In a scissor lift for 1,000 kg, two arms turn on the base plate and two under the top plate. Each turns on a pin held by this block. The datum is the pin's axis.

- Mounting face: a flat 10 mm steel plate, 44.5 mm from the axis. It ends 64 mm beyond the axis.
- Pin: 30 mm, in a pressed bush of 34 mm outside diameter and 40 mm length. The pin's grip allows 44 mm between the block's faces.
- A keeper plate may lie on one face, held by two M4 screws 28 mm from the axis toward the mounting face and 20 mm to either side.
- Load: 6 kN toward the plate with the payload all on one side; 0.5 kN along it in braking.
- The pins of a pair must stay in line after the block is removed and refitted.
- Required: 800 a year, one design for all four places.

Alignment after refitting decides the form: a solid block with a broad foot, located by dowels. C45 plate is plasma-cut roughly to shape, then milled.

The nose has a 32 mm radius round the 34 mm seat, leaving a 15 mm wall. Bush pressure is 6,000 / (30 × 40) = 5 MPa. The foot is 124 mm long, ending 2 mm inside the plate's edge, and 21 mm thick. Two M8 screws stand 100 mm apart. The braking force tips the block with 500 × 44.5 = 22 N m, only about 220 N at a screw.

Beside each screw is an 8 mm dowel, 14 mm off the middle and on opposite sides, so the dowels are far apart and fix the angle. Radii of 9.5 mm join nose and foot and end 2 mm short of the screw heads. Every block has the keeper's M4 threads, so one design serves top and bottom. Blackening leaves the reamed holes to size.

CAD program (build123d, mm):

```python
"""Pivot block. The origin is on the pin; the foot lies toward +x."""

import math
from build123d import *

PITCH = {3: 0.5, 4: 0.7, 5: 0.8, 6: 1, 8: 1.25, 10: 1.5, 12: 1.75}
CLEAR = {3: 3.4, 4: 4.5, 5: 5.5, 6: 6.6, 8: 9, 10: 11, 12: 13.5}
BOSS_L = 44
BUSH_D = 34
KEEPER_SCREW = (28, 20)
KEEPER_THREAD = 4
KEEPER_TAP_L = 9
ROLLER_D = 73
CHANNEL_WALL = 8
BLOCK_R = 32
BLOCK_L = 124
BLOCK_FOOT_H = 21
BLOCK_PITCH = 100
DOWEL_D = 8
DOWEL_OFF = 14
PIVOT_H = CHANNEL_WALL + ROLLER_D / 2


def grid(xs, ys):
    return [(x, y) for x in xs for y in ys]


KEEPER_SCREWS = grid([KEEPER_SCREW[0]], (-KEEPER_SCREW[1], KEEPER_SCREW[1]))
SUB = Mode.SUBTRACT
ON_BASE = (Align.CENTER, Align.CENTER, Align.MIN)


def circles(points, d, mode=SUB):
    with Locations(*points):
        Circle(d / 2, mode=mode)


def outline(points, r=0):
    """A closed outline, its corners rounded by r."""
    area = sum(a[0] * b[1] - a[1] * b[0] for a, b in zip(points, points[1:] + points[:1]))
    with BuildSketch(mode=Mode.PRIVATE) as shape:
        Polygon(*(points if area > 0 else points[::-1]), align=None)
        if r:
            fillet(shape.vertices(), r)
    return shape.sketch


def bores(points, d, z0, z1, mode=SUB):
    """Upright holes, or with Mode.ADD upright rounds, from z0 to z1."""
    with Locations(*[(x, y, min(z0, z1)) for x, y in points]):
        Cylinder(d / 2, abs(z1 - z0), align=ON_BASE, mode=mode)


def tapped(points, d, z0, z1):
    """Blind threads from the face at z0 to z1, their core holes three pitches deeper."""
    bores(points, d, z0, z1)
    bores(points, round(d - PITCH[d] + 0.01, 1), z0, z1 + math.copysign(3 * PITCH[d], z1 - z0))


step, end = PIVOT_H - BLOCK_FOOT_H, BLOCK_L / 2
with BuildPart() as bearing:
    with BuildSketch() as shape:
        Circle(BLOCK_R)
        add(outline([(0, -BLOCK_R), (step, -BLOCK_R), (step, -end), (PIVOT_H, -end), (PIVOT_H, end), (step, end), (step, BLOCK_R), (0, BLOCK_R)]))
        fillet([shape.vertices().sort_by_distance((step, y, 0))[0] for y in (-BLOCK_R, BLOCK_R)], 9.5)
    extrude(amount=BOSS_L)
    tapped(KEEPER_SCREWS, KEEPER_THREAD, 0, KEEPER_TAP_L)
    with Locations((0, 0, BOSS_L), Rot(180, 0, 0)):
        CounterSinkHole(BUSH_D / 2, BUSH_D / 2 + 0.5, counter_sink_angle=90)
    with BuildSketch(Plane.YZ.offset(step)):
        circles(grid((-BLOCK_PITCH / 2, BLOCK_PITCH / 2), [BOSS_L / 2]), CLEAR[8], Mode.ADD)
        circles([(side * BLOCK_PITCH / 2, BOSS_L / 2 + side * DOWEL_OFF) for side in (-1, 1)], DOWEL_D, Mode.ADD)
    extrude(amount=BLOCK_FOOT_H, mode=SUB)

result = bearing.part
```
